Front half of a small drone's tilting camera head: it holds the camera, shields the lens and closes with a rear half round two pivots. Measure from the tilt axis, which lies in the joint between the halves; mm.

- Camera: a body 5.8 square and 3.4 deep, with a lens barrel 4.0 in diameter standing 1.2 ahead of it. The view is 110°.
- Pivots: 3.0 pins on the axis, reaching in to 6.2 from the middle, from cheeks 8.1 from the middle.
- Each pin carries a spring washer 5.4 across, which needs a height of 0.75 between head and cheek.
- Stops meet the top face at level and the bottom face at 90°, both 5.8 from the axis.
- Ahead of the axis the space is open; the ground lies 14.3 below the axis.
- Yearly need: 30,000.

The stops at 5.8 mm settle the height, 11.6 mm. At 15.4 mm wide, the head clears each cheek by 0.4 mm. As it tilts, its front edges swing 9.3 mm from the axis, which leaves 5.0 mm to the ground. It is an ABS moulding, open toward the joint, so one core forms the whole inside.

Half-bores of 3.2 mm take the pins, and 5.8 mm pockets seat the washers 7.35 mm from the middle, which leaves them their 0.75 mm. The side walls are 1.4 mm thick, because the pockets cut into them.

The camera's body rests against the front wall with its barrel in a 4.2 mm hole, between two ribs 6.0 mm apart. Round the hole a dish opens at 60° from the axis, wider than the view's half angle of 55°, so the bezel stays out of the picture. A raised rim at the edge takes knocks before the lens does.

Two bosses in opposite corners take 1.4 mm thread-forming screws from behind.

The model, in CadQuery:

```python
"""Camera front."""

import math
import cadquery as cq

DRAFT = 1
WALL = 1.0
PLAY = 0.2  # between moulded faces that run or slip
PILOT = 1.15
PILOT_DEPTH = 3.6
BOSS = 3.2
CAMERA_W, CAMERA_H, CAMERA_CORNER, CAMERA_FACE, CAMERA_BEZEL = 15.4, 11.6, 3.9, 7.5, 9.0
TRUNNION_D = 3.0
CHEEK_IN = 8.1
CAMERA_ROOM = 12.6  # between the side walls, which are thicker to carry the trunnions
TRUNNION_END, WASHER_GAP, WASHER_POCKET = 6.2, 0.75, 5.8
CAMERA_SCREWS = [(4.9, 2.8), (-4.9, -2.8)]  # x, y
SENSOR, LENS_BARREL = 5.8, 4.0


def drafted(plan, z0, z1, draft=DRAFT, at=(0, 0)):
    """The plan at z0, extruded up or down to z1 and narrowing on the way."""
    foot = cq.Plane(origin=(*at, z0), xDir=(1, 0, 0), normal=(0, 0, z1 - z0))
    return cq.Workplane(foot).placeSketch(plan).extrude(abs(z1 - z0), taper=draft)


def pin(d, z0, z1, at=(0, 0), draft=DRAFT):
    """A boss or a core pin of diameter d at z0, narrowing toward z1."""
    height = abs(z1 - z0)
    tip = d / 2 - height * math.tan(math.radians(draft))
    return cq.Solid.makeCone(d / 2, tip, height, cq.Vector(*at, z0), cq.Vector(0, 0, z1 - z0))


def pad(x0, x1, y0, y1, z0, z1, draft=DRAFT):
    """A rectangular rib or pocket, narrowing from z0 toward z1."""
    plan = cq.Sketch().rect(abs(x1 - x0), abs(y1 - y0))
    return drafted(plan, z0, z1, draft, ((x0 + x1) / 2, (y0 + y1) / 2))


def camera_plan(inset=0):
    return (
        cq.Sketch()
        .rect(CAMERA_W - 2 * inset, CAMERA_H - 2 * inset)
        .vertices()
        .fillet(CAMERA_CORNER - inset)
    )


def trunnion_seats():
    """Each with a pocket for its spring washer."""
    bores = ((TRUNNION_D + PLAY, TRUNNION_END - PLAY), (WASHER_POCKET, CHEEK_IN - WASHER_GAP))
    seats = []
    for d, x in bores:
        bore = cq.Workplane("YZ").workplane(offset=x).circle(d / 2).extrude(CAMERA_W / 2)
        seats += [bore, bore.mirror("YZ")]
    return seats


def make_camera_front():
    """The split plane is z = 0, the lens looks along +z."""
    inner = CAMERA_FACE - 1.9
    front = drafted(camera_plan(), 0, CAMERA_FACE, 0.5).faces(">Z").edges().fillet(0.3)
    front = front.cut(drafted(camera_plan(0.85), CAMERA_FACE, CAMERA_FACE - 0.8, 25))  # hood
    front = front.union(pin(CAMERA_BEZEL, CAMERA_FACE - 0.8, CAMERA_FACE - 0.2, draft=5))
    front = front.cut(pin(CAMERA_BEZEL - 1.2, CAMERA_FACE - 0.2, CAMERA_FACE - 0.9, draft=60))

    between_sides = pad(-CAMERA_ROOM / 2, CAMERA_ROOM / 2, -CAMERA_H, CAMERA_H, -1, inner + 1)
    front = front.cut(drafted(camera_plan(WALL), 0, inner).intersect(between_sides))

    for at in CAMERA_SCREWS:
        front = front.union(pin(BOSS + 0.2, inner + 0.2, 0, at))
    for side in (1, -1):
        front = front.union(
            pad(-1.5, 1.5, side * (SENSOR + PLAY) / 2, side * (CAMERA_H / 2 - 0.8), inner + 0.2, 2.8)
        )
    for at in CAMERA_SCREWS:
        front = front.cut(pin(PILOT, 0, PILOT_DEPTH, at, 0.5))

    lens = (
        cq.Workplane("XY", origin=(0, 0, inner - 0.1))
        .circle((LENS_BARREL + PLAY) / 2)
        .extrude(CAMERA_FACE - inner + 0.1)
    )
    for tool in [lens, *trunnion_seats()]:
        front = front.cut(tool)
    return front


result = make_camera_front()
```
